Each door of our cleanroom pass box closes on a rectangular seal, and this is the strip for its top and bottom sides. It sits in a channel in the door's back, 9 wide and 9 deep, with a bend of 1.2 inside radius along one bottom corner. With the door shut, a flat steel seat stands 5 mm off the channel's mouth. Door and seat vary a little, so plan on 2 mm of squeeze. The upright strips have the same section, and their centre lines are 467.6 apart; the joints at the corners must be as tight as the rest. The whole loop is 2.0 m long and may push the door with about 64 N in all, which is 32 N at the latch. It meets 70% alcohol, dilute peroxide, germicidal light of 254 nm and chamber air of 5 to 70 °C. Quantity: 1,200 strips a year.

64 N over 2.0 m is only 32 N per metre, so the seal has to be a thin hollow bulb. The strip is 16 high: 9 in the channel, 5 to the seat and 2 of squeeze. Its wall is 0.7. Bending stiffness goes with the cube of the wall, so 1.0 would push nearly three times as hard. The real force is to be measured on a sample.

The foot is solid up to 8, just below the channel's mouth, so only the bulb gives. At 9.3 it is 0.3 wider than the channel and grips there while its bedding sets. Its bottom corners are rounded by 1.2 to clear the bend.

Silicone of 40 Shore A bears the light, the wiping fluids and the warmth. The section is constant, so it is extruded and cut to length. Both ends are mitred at 45°, 467.6 apart on the centre line, and vulcanised to the uprights. The hollow then runs on round the corner, where a bent bulb would kink.

Without a vent, the air trapped in the closed loop would push too. The squeeze shrinks the hollow by at least 3%, which adds 3 kPa; on a flattened band 5 wide that is 15 N per metre, so the seal would push with 47 or more instead of 32. So the bottom strip of each loop, which the model shows, has two holes of 2 through the bulb's outer wall, 400 apart and 10.5 above the strip's base. That is midway between the channel's mouth at 9 and the start of the crown's curve at 12. There they face down, so that fluid runs out, and lie outside the line that seals.

In the top strip they would face up and let fluid in, so it has none. All strips are cut alike; the holes are punched once the loop is joined, and the loop goes into the door with them at the bottom.

The model, in build123d:

```python
"""Door gasket level."""

from build123d import *

SKIN = 1.2
REBATE = 35  # from the face back to the door's seat
DOOR_W = 491
DOOR_T = 30
CHANNEL_W, CHANNEL_D, GASKET_SQUEEZE, GASKET_GRIP, GASKET_WALL = 9, 9, 2, 0.15, 0.7  # gasket and its channel
GASKET_H = CHANNEL_D + REBATE - DOOR_T + GASKET_SQUEEZE
GASKET_INSET = 12  # on the hinge side, so that the bulb lands only in the last 5.5 degrees and leans with the door
GASKET_LOOP_W = DOOR_W - GASKET_INSET - 2 * SKIN - CHANNEL_W
VENT_D, VENT_X, VENT_Z = 2, 200, 10.5  # in the flat of the bulb's wall, between the channel's mouth and the crown


def outline(*corners):
    """A face through corners (x, y) or (x, y, radius)."""
    face = Face(Wire.make_polygon([c[:2] for c in corners]))
    for x, y, *radius in corners:
        if radius:
            face = face.fillet_2d(radius[0], [face.vertices().sort_by_distance((x, y))[0]])
    return face if face.normal_at().Z > 0 else -face


def hollow_d(width, height, foot, crown, wall):
    """A seal's section: a thin bulb on a solid foot."""
    half = width / 2
    hollow = [(half - wall, foot, 1), (half - wall, height - wall, crown - wall)]
    with BuildSketch() as section:
        add(outline((-half, 0, 1.2), (half, 0, 1.2), (half, height, crown), (-half, height, crown)))
        add(outline(*hollow, *[(-x, *rest) for x, *rest in hollow[::-1]]), mode=Mode.SUBTRACT)
    return section.sketch


def gasket_section():
    # Of 40 Shore A. Its foot is a little wider than the channel; its bulb, vented in the bottom strip, yields to 32 N at the latch
    return hollow_d(CHANNEL_W + 2 * GASKET_GRIP, GASKET_H, CHANNEL_D - 1, 4, GASKET_WALL)


section = gasket_section()
length = GASKET_LOOP_W

with BuildPart() as part:
    extrude(Plane.YZ * section, length, both=True)
    extrude(outline((0, -length / 2), (length, length / 2), (-length, length / 2)), length, both=True, mode=Mode.INTERSECT)
    # Vents through the outer wall, at +y, of the bottom strip only; the top one stays whole
    with Locations([(x, CHANNEL_W / 2, VENT_Z) for x in (-VENT_X, VENT_X)]):
        Cylinder(VENT_D / 2, CHANNEL_W / 2, rotation=(90, 0, 0), mode=Mode.SUBTRACT)

result = part.part
```
